- Purpose: the fixed end stop of a robot's base joint. It carries a buffer that a lug on the turning part runs into, from either side.
- Socket in the iron base: 24 H7, 40 deep, with an M8 thread in its floor. The floor is z = 0.
- Buffer: a polyurethane sleeve 40 outside, 19.5 bore, 30 long, to sit from z = 78 to 108. A washer 24 across and a long M8 screw hold it from above.
- The lug covers the buffer from z = 83 upward.
- Static load: the stalled drive gives 1200 N m at 154 mm from the joint's axis, or 7.8 kN sideways. This must leave no bend.
- Crash at full speed: the socket breaks at 34 kN, and the post must give way well before that.
- Indoor use, painted surroundings. It must be changeable on site.
- 500 a year.

The post has to be strong enough for a stalled motor and weaker than the casting, so I give it one chosen weak place. The foot fills the socket at 24 mm, less 0.03 mm of play, and continues 3 mm above the mouth. There it steps down to a 19 mm waist with a 2 mm root radius, so any bend happens outside the socket and the foot can still be drawn.

The force acts at about z = 95, 50 mm above the top of that radius. With the 9 mm hole for the screw, the waist has 639 mm³: 7.8 kN × 50 / 639 = 610 MPa. That calls for 42CrMo4, tempered to about 860 MPa yield. The waist then starts to yield near 11 kN, less than a third of what the socket bears.

A collar 23 across carries the buffer, with a 45° cone under it. The buffer grips a 20 mm seat. Every surface is round about one axis, so the post is turned from bar.

CAD program (build123d, mm):

```python
"""Stop post."""

import math
from typing import NamedTuple
from build123d import *

LEAD_IN = 0.5  # chamfer of bores and spigots
RING_LEAD = (0.9, 2.5)  # 20 degrees, as ISO 3601-2 asks, on bores that an O-ring enters: radial, long
PLAY = 0.03  # off a spigot that slides into its bore
DRILL_POINT = 140
PITCH = {3: 0.5, 4: 0.7, 5: 0.8, 6: 1, 8: 1.25, 10: 1.5, 12: 1.75}  # ISO 261 coarse
CLEAR = {3: 3.4, 4: 4.5, 5: 5.5, 6: 6.6, 8: 9, 10: 11}  # ISO 273 medium


class Holes(NamedTuple):
    """A pattern of holes. The plane's z points out of the metal; a seat is sunk down to the plane from `above`."""
    plane: Plane
    spots: list
    d: float
    depth: float
    kind: str = "through"  # or blind, tapped, tapped through, reamed, reamed through
    seat: float = 0
    above: float = 0
    fine: float = 0  # pitch, where it isn't the coarse one
    angle: float = DRILL_POINT

    @property
    def pitch(self):
        return self.fine or PITCH[self.d]

    @property
    def drill(self):
        return round(self.d - (self.pitch - 0.01 if "tapped" in self.kind else 0.2 * ("reamed" in self.kind)), 1)

    @property
    def drilled(self):
        return self.depth + (2.5 * self.pitch if self.kind == "tapped" else 1.5 * (self.kind == "reamed"))

    @property
    def point(self):
        return self.drill / 2 / math.tan(math.radians(self.angle / 2))

    def places(self, lift=0):
        return [self.plane.location * Pos(x, y, lift) for x, y in self.spots]


class Bore(NamedTuple):
    """Steps of (diameter, depth below the plane), widest first. Those in `fits` are H7 and have a lead-in; an O-ring enters the `sealed` one."""
    plane: Plane
    steps: list
    fits: tuple = ()
    sealed: float = 0


class Post(NamedTuple):
    """A stop post: its length, the diameters of its foot and its waist, the depth of its socket, the boss round that, and its screw's length."""
    length: float
    foot: float
    waist: float
    socket: float
    boss: float
    screw_length: int

    @property
    def shoulder(self):
        return self.length - BUFFER_LENGTH

    @property
    def profile(self):
        bore, foot, waist, (collar, thick) = CLEAR[POST_SCREW] / 2, (self.foot - PLAY) / 2, self.waist / 2, POST_COLLAR
        step, under = self.socket + POST_STEP, self.shoulder - thick
        return [(bore, 0), (foot, 0, -LEAD_IN), (foot, step), (waist, step, POST_ROOT), (waist, under - collar / 2 + waist), (collar / 2, under), (collar / 2, self.shoulder),
                (BUFFER_SEAT / 2, self.shoulder), (BUFFER_SEAT / 2, self.length, -LEAD_IN), (bore, self.length)]

    def seat(self, plane, kind="tapped"):
        """Its socket, and the thread in the socket's floor."""
        return Bore(plane, [(self.foot, self.socket)], (self.foot,)), Holes(plane.offset(-self.socket), [(0, 0)], POST_SCREW, 16, kind)


J1_POST = Post(108, 24, 19, 40, 44, 120)
POST_SCREW, POST_STEP, POST_ROOT = 8, 3, 2  # the foot ends a step over the socket's mouth, and the waist leaves it with a radius
POST_COLLAR = (23, 2)  # under the buffer: diameter, thickness
BUFFER_SEAT = 20
BUFFER_LENGTH = 30


def broken(points):
    """Corners (x, y, -c) become chamfers of c; the rest stay."""
    out = []
    for k, p in enumerate(points):
        if len(p) > 2 and p[2] < 0:
            for q in (points[k - 1], points[(k + 1) % len(points)]):
                f = -p[2] / math.dist(p[:2], q[:2])
                out.append((p[0] + f * (q[0] - p[0]), p[1] + f * (q[1] - p[1])))
        else:
            out.append(p)
    return out


def outline(points, plane=Plane.XY):
    """A face through corners (x, y), (x, y, radius) or (x, y, -chamfer)."""
    points = broken(points)
    with BuildSketch(mode=Mode.PRIVATE) as sketch:
        Polygon(*[p[:2] for p in points], align=None)
        for x, y, radius in (p for p in points if len(p) > 2):
            fillet(sketch.vertices().sort_by_distance((x, y, 0))[0], radius)
    return plane * sketch.face()


def turn(points, plane=Plane.XY, mode=Mode.ADD):
    """Revolves a half section of (radius, z) about the plane's z."""
    revolve(outline(points, Plane(plane.origin, plane.x_dir, -plane.y_dir)), Axis(plane.origin, plane.z_dir), mode=mode)


def bore(*bores):
    for each in bores:
        points, top = [(0, 0)], 0
        for d, depth in each.steps:
            wide, long = RING_LEAD if d == each.sealed else (LEAD_IN, LEAD_IN)
            points += [(d / 2 + wide, -top), (d / 2, -top - long)] if d in each.fits else [(d / 2, -top)]
            points, top = points + [(d / 2, -depth)], depth
        turn([*points, (0, -top)], each.plane, Mode.SUBTRACT)


def lift(frame, z):
    return frame * Pos(0, 0, z)


size = J1_POST

with BuildPart() as post:
    turn(size.profile)

result = post.part
```
